- Back half of a toy spaceman's head. Datum: head centre, on the seam with the front half.
- Front half at the seam: ball radius 29 mm, neck radius 15.5, crest up to 34 high. At height 22 it has a screw boss with a 4.2 × 1 spigot, for a 2.6 × 8 tapping screw from behind.
- Body: a 2 mm plate, top face 30.6 below datum, closes round the neck in a 24.2 hole. A notch 3.3 wide, out to radius 14.2, must stop the head turning.
- Ears: at height 4, each turns in an 8 mm hole shared by both halves, outer face 30 from the middle, wall 2 thick. The closed hole squeezes a 6.5 × 1 O-ring on the ear's peg, whose 12 mm flange lies inside the wall.
- Holds a loudspeaker, 28 × 5, sounding backwards, and a 5 mm lamp with a 5.8 flange, shining forwards above height 6.
- Four leads come up the neck.
- Load: 70 N upwards for ten seconds.
- 100,000 a year.

One ABS moulding can be shell, loudspeaker mount and lamp holder, because everything opens along the same direction. The ball's centre lies 3 mm forward of the seam, so its surface already slopes there and leaves the mould. Walls are 1.5 mm, and 2 mm at neck and ears. If the room inside followed only the ball, the band would be solid and 3.5 mm thick, the nape plate up to 4.1 and the clasp up to 5.4. They would leave sink marks outside and slow every shot, so all three are cored from the seam side to about 1.5 mm. The band's core ends 26 mm from the middle, which leaves the 2 mm walls at the ears whole.

The neck is half a collar of radius 12 with a flange of radius 14.5 under the body's plate. Its section is π(12² − 10²)/2 = 69 mm², so even the whole 70 N gives only 1 MPa. A 3 mm key enters the notch, and the 20 mm bore passes the leads.

The loudspeaker's rim is cemented to a ring 9.5 mm behind the seam, in front of eight 2.5 mm sound holes. The lamp sits in a slit tube at height 11.6. The screw's head goes down a 6.4 mm well in the crest, and a socket takes the front half's spigot.

The model, in CadQuery:

```python
"""Helmet rear, drawn lying on its seam: origin at the head's centre, X across, Y up, Z backwards."""

import math
import cadquery as cq

DRAFT = 1.3
RIB_DRAFT = 0.7
WALL = 1.5
PAST = 5  # how far a block runs on forwards, past the seam, before it is trimmed
PLAY = 0.2
CLEAR_D = 2.9
SPIGOT_D, SPIGOT_H = 4.2, 1  # each boss on a seam enters its mate
PEG_WALL = 2
PEG_FLARE = 22
EAR_PEG_D = 8
CHEST_TOP = 135.4
HEAD_Z, HELMET_R = 166, 29
HELMET_REAR_SINK = 3
NECK_R = 15.5
NECK_SPIGOT_R, NECK_FLANGE_R, NECK_KEY_W = 12, 14.5, 3
CREST_TOP = 34
CREST_FLANK = ((5.7, 25), (3.7, CREST_TOP))
CREST_REAR = [(0, CREST_TOP), (8.8, 31.4), (14.4, 28.3), (17.4, 19), (0, 18)]
CREST_SCREW_Y, CREST_WELL_D, CREST_SCREW_SEAT = 22, 6.4, 2.4
BAND = [(0, 9), (11.3, 9), (26, 10.6), (30, 10.6), (30, -4), (25, -4.4), (14, 1.8), (11.3, 2.6), (0, 2.6)]
BAND_R, BAND_DEPTH = 31, 27.2
BAND_CLASP = [(9.6, 8.5, 27.5), (9.6, 3, 27.5), (12.4, 9.2, 22), (12.4, 2.2, 22)]
NAPE = [(6.9, 3, 26.6), (6.9, -9.2, 26.6), (10.2, 3, 22), (10.2, -10.4, 21)]
# Cores that leave band, clasp and nape plate about 1.5 thick; the band's ends short of the ears' walls
BAND_CORE = [(11.4, 7.5), (26, 9), (26, -2.8), (14.6, 3.2), (11.5, 4.1)]
CLASP_CORE = [(8.1, 12, 27), (8.1, 0, 27), (11.7, 12, 20), (11.7, 0, 20)]  # trimmed to the band's core in height and depth
NAPE_CORE = [(6, 5.5, 25.1), (6, -7.9, 25.1), (9.1, 5.5, 20), (9.1, -8.9, 20)]
SOUND_HOLE_D = 2.5
SOUND_HOLES = [(4, -7.3), (-4, -7.3), (0, -13), (5.8, -13), (-5.8, -13), (0, -17.5), (7.2, -17.5), (-7.2, -17.5)]
EAR_Y = 4
EAR_FACE = 30
EAR_BOSS_R = 11
SPEAKER_D = 28
SPEAKER_Y, SPEAKER_SEAT = -9.4, 9.5
LAMP_Y, LAMP_SEAT, LAMP_FLANGE_D = 11.6, 3, 5.8


def tan(angle):
    return math.tan(math.radians(angle))


def polar(radius, angle):
    return radius * math.cos(math.radians(angle)), radius * math.sin(math.radians(angle))


def both(half):
    """The whole of a symmetric outline, from its right half."""
    return [*half, *[(-x, y) for x, y in reversed(half) if x]]


def flipped(points):
    return [(-x, *rest) for x, *rest in points]


def box_outline(x0, x1, y0, y1):
    return [(x0, y0), (x1, y0), (x1, y1), (x0, y1)]


def inward(points, by):
    """The outline, running anticlockwise, with each side moved inward."""
    if sum(a[0] * b[1] - b[0] * a[1] for a, b in zip(points, points[1:] + points[:1])) < 0:
        points = points[::-1]
    moved = []
    for before, here, after in zip(points[-1:] + points[:-1], points, points[1:] + points[:1]):
        a = (cq.Vector(here) - cq.Vector(before)).normalized()
        b = (cq.Vector(after) - cq.Vector(here)).normalized()
        reach = by / (1 + a.dot(b))
        moved.append((here[0] - (a.y + b.y) * reach, here[1] + (a.x + b.x) * reach))
    return moved


def pad(points, low, high, taper=DRAFT):
    """An outline drawn at Z = low and raised or sunk to Z = high, narrowing on its way."""
    return cq.Workplane("XY", origin=(0, 0, low)).polyline(points).close().extrude(high - low, taper=taper)


def post(at, diameter, low, high, taper=RIB_DRAFT):
    """A round boss or core pin that has its diameter at Z = low and narrows toward Z = high."""
    length = abs(high - low)
    seat = cq.Vector(*at, low), cq.Vector(0, 0, high - low)
    if taper:
        solid = cq.Solid.makeCone(diameter / 2, diameter / 2 - length * tan(taper), length, *seat)
    else:
        solid = cq.Solid.makeCylinder(diameter / 2, length, *seat)
    return cq.Workplane(obj=solid)


def run_on(profile):
    """A profile with its first and last line continued forwards, past the seam."""
    behind = [(-PAST, a[1] + (a[1] - b[1]) * (PAST + a[0]) / (b[0] - a[0])) for a, b in (profile[:2], profile[:-3:-1])]
    return [behind[0], *profile[1:-1], behind[1]]


def bar(profile, inset=0):
    """A profile drawn right across."""
    return cq.Workplane("ZY").polyline(inward(profile, inset)).close().extrude(60, both=True)


def flank_plane(flank, inset=0, side=1):
    (low_x, low_y), (high_x, high_y) = flank
    return cq.Plane(
        origin=(side * (low_x - inset), low_y, 0),
        normal=(side, (low_x - high_x) / (high_y - low_y), tan(DRAFT)),
    )


def block(profile, flank, inset=0, edge=0):
    """A profile between two drafted flanks, with its edges rounded."""
    solid = bar(run_on(profile), inset)
    for side in (1, -1):
        solid = solid.cut(cq.Workplane(flank_plane(flank, inset, side)).rect(200, 200).extrude(100))
    if edge - inset > 0.2:
        solid = solid.edges("not <Z").fillet(edge - inset)
    return solid


def gem(half):
    """A faceted boss, symmetric about X = 0, from the corners of its right half."""
    a, b, c, d = half
    e, f, g, h = flipped(half)
    facets = [(a, b, f, e), (c, d, h, g), (a, c, g, e), (b, d, h, f), (a, b, c), (b, c, d), (e, f, g), (f, g, h)]
    faces = [cq.Face.makeFromWires(cq.Wire.makePolygon([cq.Vector(*p) for p in facet], close=True)) for facet in facets]
    return cq.Workplane(obj=cq.Solid.makeSolid(cq.Shell.makeShell(faces))).clean()


def spigot_socket(at):
    return post(at, SPIGOT_D + PLAY, -1, SPIGOT_H)


def peg_hole(diameter, face, height):
    """Half of a peg's hole, flared at the seam so that it closes over the ring and doesn't nip it"""
    across, deep = polar(diameter / 2, PEG_FLARE)
    wide = across + 2 * deep * tan(PEG_FLARE)
    return (
        cq.Workplane("YZ", origin=(face, height, 0))
        .moveTo(-across, deep)
        .threePointArc((0, diameter / 2), (across, deep))
        .lineTo(wide, -deep)
        .lineTo(-wide, -deep)
        .close()
        .extrude(4, both=True)
    )


NECK_SEAT = CHEST_TOP - HEAD_Z + 0.05  # the neck stands on the chest
NECK_UNDER = NECK_SEAT - PEG_WALL - 0.3  # and its flange lies under the chest's wall
NECK_END = NECK_UNDER - 2


def ball(radius, sink):
    """A ball that has this radius on the seam."""
    plane = cq.Plane(origin=(0, 0, -sink), xDir=(0, 0, -1), normal=(0, 1, 0))
    return cq.Workplane(plane).sphere(math.hypot(radius, sink))


def ear_boss(inset, side):
    inset *= PEG_WALL / WALL
    cone = [(0, 18), (EAR_BOSS_R - inset + 0.3, 18), (EAR_BOSS_R - inset, EAR_FACE - inset - 0.5), (0, EAR_FACE - inset + 0.1)]
    return (
        cq.Workplane("XY", origin=(0, EAR_Y, -0.3))
        .polyline([(side * x, -radius) for radius, x in cone])
        .close()
        .revolve(360, (0, 0), (1, 0))
    )


def neck(inset):
    bore = NECK_SPIGOT_R - PEG_WALL
    if inset:
        inset *= PEG_WALL / WALL
        profile = [(0, NECK_END - 1), (NECK_SPIGOT_R - inset, NECK_END - 1), (NECK_SPIGOT_R - inset, NECK_SEAT + inset),
                   (NECK_R - inset, NECK_SEAT + inset + 0.6), (NECK_R - inset, -20), (0, -20)]
    else:
        profile = [(0, NECK_END - bore * 0.06), (NECK_FLANGE_R, NECK_END + (NECK_FLANGE_R - bore) * 0.06),
                   (NECK_FLANGE_R, NECK_UNDER - 0.3), (NECK_SPIGOT_R, NECK_UNDER), (NECK_SPIGOT_R, NECK_SEAT),
                   (NECK_R, NECK_SEAT + 0.4), (NECK_R, -20), (0, -20)]
    return cq.Workplane("XY").polyline(profile).close().revolve(360, (0, 0), (0, 1))


def nape_skin(inset=0):
    """The rear half of the helmet as one solid; with an inset, the room inside it."""
    skin = (
        ball(HELMET_R - inset, HELMET_REAR_SINK)
        .union(neck(inset))
        .union(ear_boss(inset, 1))
        .union(ear_boss(inset, -1))
        .union(block(CREST_REAR, CREST_FLANK, inset, 0.8))
    )
    if inset:
        core = (
            ball(BAND_R - inset, HELMET_REAR_SINK)
            .union(gem(CLASP_CORE))
            .intersect(pad(both(BAND_CORE), -1, BAND_CLASP[0][2] - inset, 1))
        )
        skin = skin.union(core).union(gem(NAPE_CORE))
    else:
        band = pad(both(BAND), -1, BAND_DEPTH, 1).intersect(ball(BAND_R, HELMET_REAR_SINK))
        ridge = (
            cq.Workplane("XY", origin=(0, 0, -4.4))
            .polyline(both([(5.6, 30.6), (10.4, 24.9)]))
            .close()
            .revolve(78, (0, 0), (1, 0))
        )
        skin = skin.union(band).union(ridge).union(gem(NAPE)).union(gem(BAND_CLASP))
    behind = cq.Workplane("XY", origin=(0, 0, -0.2 if inset else 0)).rect(200, 200).extrude(100)
    return skin.intersect(behind)


def neck_key():
    return pad(box_outline(-NECK_KEY_W / 2, NECK_KEY_W / 2, NECK_UNDER - 1, NECK_SEAT + 1), NECK_SPIGOT_R - 1, NECK_FLANGE_R - 0.5)


def crest_tube(grow, foot):
    return post((0, CREST_SCREW_Y), CREST_WELL_D + 2 * grow, 22, foot)


# the loudspeaker's seat
speaker_seat = post((0, SPEAKER_Y), SPEAKER_D + 0.2, 27, SPEAKER_SEAT, 0.6).cut(
    post((0, SPEAKER_Y), SPEAKER_D - 2.2, SPEAKER_SEAT, 28, 0.6)
)

# the lamp's holder, with a slit for its leads
lamp_holder = (
    post((0, LAMP_Y), LAMP_FLANGE_D + 2.8, 26, LAMP_SEAT - 1)
    .cut(post((0, LAMP_Y), LAMP_FLANGE_D + 0.25, LAMP_SEAT - 1, LAMP_SEAT, 0))
    .cut(post((0, LAMP_Y), LAMP_FLANGE_D - 0.8, LAMP_SEAT, 27, 0.5))
    .cut(pad(box_outline(-6, 6, LAMP_Y - 1.3, LAMP_Y + 1.3), LAMP_SEAT - 2, LAMP_SEAT + 9))
)

room = (
    nape_skin(WALL)
    .cut(crest_tube(1.4, 0))
    .cut(pad(box_outline(-4.5, 4.5, CREST_SCREW_Y, CREST_SCREW_Y + 4.9), 22, 0, RIB_DRAFT))
    .cut(speaker_seat)
    .cut(lamp_holder)
)

sound_holes = cq.Workplane("XY", origin=(0, 0, 15)).pushPoints(SOUND_HOLES).circle(SOUND_HOLE_D / 2).extrude(15)

helmet = (
    nape_skin()
    .union(neck_key())
    .cut(room)
    .cut(spigot_socket((0, CREST_SCREW_Y)))
    .cut(peg_hole(EAR_PEG_D, EAR_FACE, EAR_Y))
    .cut(peg_hole(EAR_PEG_D, -EAR_FACE, EAR_Y))
    .cut(crest_tube(0, CREST_SCREW_SEAT))
    .cut(post((0, CREST_SCREW_Y), CLEAR_D, -1, CREST_SCREW_SEAT + 1, 0))
    .cut(sound_holes)
)

result = helmet
```
